This is the housing of a pumping station's controller. It slides into a console opening of 106 x 111 mm and hangs from its bezel. Measure x to the right and y up from the middle of its front end, and depth rearward.

The bezel and a rear plate each have M3 screws at x ±36, y ±50.5. Keys and display fill the first 7 mm.

A 200 W power supply stands against the left wall: 38 mm in x, 88 in y, 159 in depth. Its M3 threads face that wall at y ±25, depths 38 and 148. Its rear terminals need 25 mm for wires. A circuit board, 107 high, 193 long and 1.6 thick, stands upright with its left face at x 42.5 and must slide out for service.

A fan on the rear plate moves up to 38 m³/h. Rooms reach 35 °C. Quantity: 400 a year.

Everything that runs the length of this housing can be part of one section, so it is an extruded 6063 profile sawn to length. Aluminium also spreads the power supply's heat.

The outside is 105 x 110 mm, which leaves 0.5 mm all round in the opening. Walls of 2.5 mm allow a groove 1.2 mm deep at top and bottom, and the board slides in these without screws. Four screw ports run the full length and are tapped M3, 10 mm deep, at both ends. Each port is open to the inside by a 1.3 mm slot, so the die's main core can form it and needs no separate thin pin.

At 200 mm long, the case leaves 27.5 mm behind the supply for its wires. The supply's four screw holes are countersunk, because projecting heads would catch in the opening.

Twelve 10 mm vents in the top and twelve in the bottom lie 18 to 46 mm behind the front. With the fan at the rear, the air has to pass along the supply.

The model, in CadQuery:

```python
"""Controller case."""

import math
import cadquery as cq


def corners(dx, dy, x=0, y=0):
    return [(x + i * dx, y + j * dy) for j in (-1, 1) for i in (-1, 1)]


CLEAR = {3: 3.4, 4: 4.5, 5: 5.5, 6: 6.6, 8: 9}
BOARD_T = 1.6
CASE_W, CASE_H, CASE_L, CASE_WALL, CASE_THREAD = 105, 110, 200, 2.5, 10
CASE_SCREWS = corners(36, 50.5)
LOGIC_X = 42.5
SUPPLY_Z = -93
SUPPLY_SCREWS = corners(55, 25, SUPPLY_Z, 0)  # (z, y)
CASE_VENT_D = 10
CASE_VENTS = [(z, x) for z in (-18, -32, -46) for x in (-21, -7, 7, 21)]


inner_h = CASE_H - 2 * CASE_WALL
top = cq.Workplane("XY")
bottom = cq.Workplane("XY", origin=(0, 0, -CASE_L))

case = bottom.rect(CASE_W, CASE_H).extrude(CASE_L).edges("|Z").fillet(4)
cavity = bottom.rect(CASE_W - 2 * CASE_WALL, inner_h).extrude(CASE_L).edges("|Z").fillet(1.5)
case = case.cut(cavity)

# screw ports
case = case.union(bottom.pushPoints(CASE_SCREWS).circle(4).extrude(CASE_L))
case = case.cut(bottom.pushPoints(CASE_SCREWS).circle(1.25).extrude(CASE_L))
case = case.cut(
    bottom.pushPoints([(x, y - math.copysign(2.5, y)) for x, y in CASE_SCREWS])
    .rect(1.3, 5)
    .extrude(CASE_L)
)

# card slots
case = case.cut(
    bottom.center(LOGIC_X + BOARD_T / 2, 0)
    .rect(BOARD_T + 0.3, inner_h + 2.4)
    .extrude(CASE_L)
)

case = case.cut(top.pushPoints(CASE_SCREWS).circle(1.5).extrude(-CASE_THREAD))
case = case.cut(bottom.pushPoints(CASE_SCREWS).circle(1.5).extrude(CASE_THREAD))

# Clearance holes for ISO 10642 heads.
case = (
    case.copyWorkplane(cq.Workplane("ZY", origin=(-CASE_W / 2, 0, 0)))
    .pushPoints(SUPPLY_SCREWS)
    .cskHole(CLEAR[3], 2 * 1.12 * 3, 90, depth=CASE_WALL)
)

case = case.cut(
    cq.Workplane("ZX")
    .pushPoints(CASE_VENTS)
    .circle(CASE_VENT_D / 2)
    .extrude(CASE_H / 2, both=True)
)

result = case
```
